Two fixed pistons need an anchor in the middle of an air gripper, and the same piece must share out the air. Measure from the centre of the deck it stands on.

- Deck: a slot 16 mm wide and 5.5 mm deep runs along the travel. M2.5 screws come from behind at (4.6, 10.6) and (−4.6, −10.6), 2.5 mm dowels on the other diagonal.
- Piston rods: one each way, 12 mm up, shoulders 7 mm from centre. Behind each shoulder is a 4.2 mm neck, 1.5 mm long, with a 4 × 1 mm O-ring to seal it in this piece, then 5 mm of M5 × 0.5 thread. They are hollow, for opening air.
- Closing air leaves by two 3 mm tubes, 0.4 mm below the deck, with their ends 1.5 mm from centre. Each end tapers to 2.5 mm over its last 0.8 mm.
- Two M5 air fittings, 8 mm round, on one side.
- A cover, 26.5 mm wide inside, rests on top under one M3 screw and must clear jaws 23.5 mm high.

Pistons load it with up to 121 N each, in opposite directions, and shutting jaws strike its ends. Air is at 6 bar. 200 a year.

The piston forces oppose each other, so they largely cancel inside this block and little reaches the deck. I mill it from 7075-T6 bar.

It is 14 mm thick, to meet both rod shoulders, and 24 mm high, which holds the cover 0.5 mm above the jaws. A foot 15.7 mm wide drops into the slot and gives the closing tubes metal to seat in, each against its own flat floor.

One M5 × 0.5 thread runs right through for both rods. Their ends stop 1 mm apart, and the opening air enters that gap. Its duct is drilled 14.5 mm up, at the thread's upper edge. The closing port sits at 5.5 mm, below the rods, and a cross drilling joins it to the tubes. A ball plugs that drilling from below.

The ports are 10 mm apart, which leaves 2 mm between the fittings.

The part in CadQuery (millimetres):

```python
"""Centre block."""

import math
import cadquery as cq

LEAD = 0.3  # lead-in chamfers
SEAL_LEAD = 30  # degrees, of the cones that O-rings are pushed through
TAP_DRILL = {2.5: 2.05, 3: 2.5, 4: 3.3, 5: 4.2}
BLOCK_SCREW_X = 4.6
BLOCK_SCREW_Y = 10.6
DOWEL_REAM = 4
DOWEL_DRILL = 2.35
DOWEL_FREE = 2.51
DOWEL_ROOM = 0.8
TONGUE_DEPTH = 5.3
BORE_Z = 12
GALLERY_Z = -0.4
DUCT_D = 1.2
PLUG_HOLE = 2.47
PLUG_DEPTH = 2.5
PLUG_DRILL = 2.35
PLUG_DRILL_DEPTH = 3.1
SMALL_THREAD, SMALL_DRILL = 6.3, 7.3  # depths of the M2.5 holes
BLOCK_T, BLOCK_W, BLOCK_H, BLOCK_CHAMFER = 14, 26.2, 24, 1
BLOCK_FOOT_W = 15.7
PORT_ZS, PORT_THREAD, PORT_DRILL = (5.5, 15.5), 4.8, 6.2  # M5 air ports: close, open
PORT_DUCT_D, OPEN_DUCT_Z = 2, 14.5
TOP_THREAD, TOP_DRILL = 6, 6.8
ROD_THREAD = 5
RELIEF_W = 1.5
RELIEF_GLAND_D = 5.8
RELIEF_LEAD = 0.25
TUBE_BORE = 2
TUBE_HOLE, TUBE_REAM, TUBE_DRILL, TUBE_IN = 3.02, 5, 2.9, 5.5  # each tube stops on the flat floor of its own seat
BLOCK_SCREWS = [(k * BLOCK_SCREW_X, k * BLOCK_SCREW_Y) for k in (-1, 1)]
BLOCK_DOWELS = [(-x, y) for x, y in BLOCK_SCREWS]
PLUG_SEAT = [(PLUG_HOLE, PLUG_DEPTH), (PLUG_DRILL, PLUG_DRILL_DEPTH)]


def facing(origin, normal):
    """A place whose z axis points along the normal."""
    return cq.Plane(origin=origin, normal=normal).location


def turned(*profile):
    """A solid of revolution about z from (radius, z) corners."""
    return cq.Workplane("XZ").polyline(profile).close().revolve(360, (0, 0, 0), (0, 1, 0)).val()


def stepped_hole(*steps, lead=LEAD, angle=45):
    """The room of a hole that runs down from z = 0 in steps of (diameter, depth), with its lead-in."""
    radius, top = steps[0][0] / 2, -lead / math.tan(math.radians(angle))
    profile = [(0, 0), (radius + lead, 0)] if lead else [(0, 0)]
    for diameter, depth in steps:
        profile += [(diameter / 2, top), (diameter / 2, -depth)]
        top = -depth
    return turned(*profile, (0, top))


def drilled_hole(d, depth, point):
    return turned((0, 0), (d / 2, 0), (d / 2, -depth), (0, -depth - d / 2 / math.tan(math.radians(point / 2))))


def tapped_hole(size, thread, drill):
    return stepped_hole((size, thread), (TAP_DRILL[size], drill), lead=0)


block = (
    cq.Workplane("XY")
    .box(BLOCK_T, BLOCK_W, BLOCK_H, centered=(True, True, False))
    .edges("|X and >Z")
    .chamfer(BLOCK_CHAMFER)
    .union(
        cq.Workplane("XY", origin=(0, 0, -TONGUE_DEPTH))
        .box(BLOCK_T, BLOCK_FOOT_W, TONGUE_DEPTH, centered=(True, True, False))
    )
)

rod_bore = stepped_hole((RELIEF_GLAND_D, RELIEF_W), (ROD_THREAD, BLOCK_T / 2), lead=RELIEF_LEAD, angle=SEAL_LEAD)
gallery = stepped_hole((TUBE_HOLE, TUBE_REAM), (TUBE_DRILL, TUBE_IN), (TUBE_BORE, BLOCK_T / 2))
for x in (-1, 1):
    block = block.cut(rod_bore.moved(facing((x * BLOCK_T / 2, 0, BORE_Z), (x, 0, 0))))
    block = block.cut(gallery.moved(facing((x * BLOCK_T / 2, 0, GALLERY_Z), (x, 0, 0))))

port = tapped_hole(5, PORT_THREAD, PORT_DRILL)
for z in PORT_ZS:
    block = block.cut(port.moved(facing((0, BLOCK_W / 2, z), (0, 1, 0))))

port_duct = drilled_hole(PORT_DUCT_D, BLOCK_W / 2, point=140)
for z in (PORT_ZS[0], OPEN_DUCT_Z):
    block = block.cut(port_duct.moved(facing((0, BLOCK_W / 2, z), (0, 1, 0))))

duct = stepped_hole(*PLUG_SEAT, (DUCT_D, TONGUE_DEPTH + PORT_ZS[0]), lead=0)
block = block.cut(duct.moved(facing((0, 0, -TONGUE_DEPTH), (0, 0, -1))))

screw_hole = tapped_hole(2.5, SMALL_THREAD, SMALL_DRILL)
for x, y in BLOCK_SCREWS:
    block = block.cut(screw_hole.moved(facing((x, y, 0), (0, 0, -1))))

dowel_hole = stepped_hole((DOWEL_FREE, DOWEL_REAM), (DOWEL_DRILL, DOWEL_REAM + DOWEL_ROOM))
for x, y in BLOCK_DOWELS:
    block = block.cut(dowel_hole.moved(facing((x, y, 0), (0, 0, -1))))

block = block.cut(tapped_hole(3, TOP_THREAD, TOP_DRILL).moved(facing((0, 0, BLOCK_H), (0, 0, 1))))

result = block
```
